This is the core of a microscope objective: it screws into an M25 x 0.75 nosepiece port, lands on the port's face and holds five lens cells on one axis. Heights run from that landing face toward the specimen. The cells have 23.995 mm rims (the rearmost 23.9), stack from 1.2 to 42 and need 20 mm clear behind them for the light and the rear lens, which bulges to -1.7; a ring with a 25 x 0.5 thread clamps them from 42 to 45 with 100 N. A light stop with a 22 x 0.5 thread and a 23.6 mm flange seats at -3.8. An outer sleeve has a 28.2 mm bore up to 12.5, a 28 x 0.5 thread beyond it, then a 27.5 mm bore, and stops on the body at 45.5. Assemblers must reach the cells from outside with pins or needles up to 1.8 mm thick: four ways at 3.7, two ways at 9.6, 20.5 and 31.75. The landing face is trimmed by up to 0.2 mm either way once the cells are clamped. Hand torque reaches 400 N mm; 2,000 are needed a year.

The cells set the accuracy, so the body is turned from free-cutting brass with ledge, bore and outside in one chucking, and the 24 mm bore is then honed. A 24.2 mm groove at the ledge lets the hone run out.

The cells enter from the front, because a 24 mm bore cannot pass through the mounting thread, whose relief is 23.9 mm across. The clamp thread's crests stand at 24.5 mm, and a 1 mm funnel leads from there into the bore.

The barrel is 27.3 mm outside, leaving 1.65 mm of wall. At the clamp thread relief this drops to 1.05 mm, or 87 mm2, which carries 100 N at 1.2 MPa. A 28.1 mm pilot guides the sleeve and widens the landing face. The sleeve thread runs from 13 to 18.

The landing face is turned at -0.2, so that up to 0.4 mm can come off. A cut can only move it toward the specimen, so a face turned at 0, the middle of its trimming range, would miss the 0.2 mm the other way. A trim to 0 takes the 0.2 mm broken edge off with it, so the edge is broken again after trimming.

Ten 2 mm side holes give the access. They are drilled before honing, which clears their burrs. The brass stays bare, so no coating alters the bore.

CAD program (build123d, mm):

```python
"""Body."""

import math
from build123d import *

SKIM = 0.2  # the shoulder is skimmed on test, this far either way at most, until the focus lies 60 from it
SHOULDER = 5 - SKIM  # above the rear of the light stop, which may reach 5 into the nosepiece
LANDING_Z = -SKIM  # the shoulder as turned, since skimming can only move it toward the specimen
EDGE = 0.2  # broken edges
LEAD_IN = 0.3  # chamfer that starts a fine thread or a fit
FINE_PITCH = 0.5  # threads between the pieces
RELIEF_W, RELIEF_OVER = 1.5, 0.2  # groove where a thread runs out
STOP_FLANGE_H = 1
STOP_THREAD_D = 22
MOUNT_D = 24.9
MOUNT_CHAMFER = 0.5
MOUNT_NECK_D, MOUNT_NECK_W = 23.9, 1.3  # thread relief at the shoulder, its width once that is skimmed to 0
BODY_REAR_Z = STOP_FLANGE_H - SHOULDER
BODY_D, BODY_FRONT_Z = 27.3, 45.5
BORE_D, LEDGE_Z = 24, 1.2  # honed bore for the cells, and the ledge that they stand on
RUN_OUT_D, RUN_OUT_W = BORE_D + RELIEF_OVER, 1  # groove at the ledge for the hone
PILOT_D, PILOT_Z = 28.1, 11.5  # guides the rear of the sleeve and keeps thread locker off the shoulder
SLEEVE_THREAD_D, SLEEVE_THREAD_Z = 28, (PILOT_Z + RELIEF_W, 18)
CLAMP_THREAD_D, CLAMP_THREAD_Z = 25, 41.5
FUNNEL_D, FUNNEL_Z, FUNNEL_H = CLAMP_THREAD_D - FINE_PITCH, CLAMP_THREAD_Z - RELIEF_W, 1  # from the thread's crests into the bore
PORT_D = 2  # side holes for adhesive and for the pins that nudge the rear cell
CELLS = ((LEDGE_Z, 6.2, 4), (6.2, 13, 2), (13, 28, 2), (28, 35.5, 2))  # heights of the rear and front face, side holes
PORT_ROWS = [((rear + front) / 2, count) for rear, front, count in CELLS]


def section(*corners):
    """Half section of a round piece, from its corners as (diameter, height)."""
    with BuildSketch(Plane.XZ) as sketch:
        Polygon(*[(d / 2, z) for d, z in corners], align=None)
    return sketch.sketch


def band(inner, outer, low, high):
    """Half section of a plain ring."""
    return section((inner, low), (outer, low), (outer, high), (inner, high))


def rims(piece, *corners):
    """The round edges of a piece at these corners."""
    circles = piece.edges().filter_by(GeomType.CIRCLE)
    return [e for e in circles if any(math.dist((2 * e.radius, e.arc_center.Z), c) < 0.001 for c in corners)]


low, high = SLEEVE_THREAD_Z
with BuildPart() as body:
    revolve(band(STOP_THREAD_D, BODY_D, LANDING_Z, BODY_FRONT_Z))
    revolve(band(STOP_THREAD_D, MOUNT_D, BODY_REAR_Z, LANDING_Z))
    revolve(band(MOUNT_NECK_D, MOUNT_D, -MOUNT_NECK_W, LANDING_Z), mode=Mode.SUBTRACT)
    revolve(band(BODY_D, PILOT_D, LANDING_Z, PILOT_Z))
    revolve(section((BODY_D, low), (SLEEVE_THREAD_D, low), (SLEEVE_THREAD_D, high - LEAD_IN), (BODY_D, high)))
    revolve(band(0, BORE_D, LEDGE_Z, BODY_FRONT_Z), mode=Mode.SUBTRACT)
    revolve(band(0, RUN_OUT_D, LEDGE_Z, LEDGE_Z + RUN_OUT_W), mode=Mode.SUBTRACT)
    revolve(band(0, CLAMP_THREAD_D, CLAMP_THREAD_Z, BODY_FRONT_Z), mode=Mode.SUBTRACT)
    revolve(band(0, CLAMP_THREAD_D + RELIEF_OVER, FUNNEL_Z, CLAMP_THREAD_Z), mode=Mode.SUBTRACT)
    revolve(section((BORE_D, FUNNEL_Z - FUNNEL_H), (FUNNEL_D, FUNNEL_Z), (BORE_D, FUNNEL_Z)), mode=Mode.SUBTRACT)
    chamfer(rims(body, (MOUNT_D, BODY_REAR_Z)), MOUNT_CHAMFER)
    chamfer(rims(body, (BODY_D, BODY_FRONT_Z)), LEAD_IN)
    chamfer(rims(body, (PILOT_D, LANDING_Z)), EDGE)  # broken again after the skim
    for z, count in PORT_ROWS:
        with Locations((0, 0, z)), PolarLocations(BORE_D / 2, count):
            Cylinder(PORT_D / 2, BORE_D / 4, rotation=(0, 90, 0), mode=Mode.SUBTRACT)

result = body.part
```
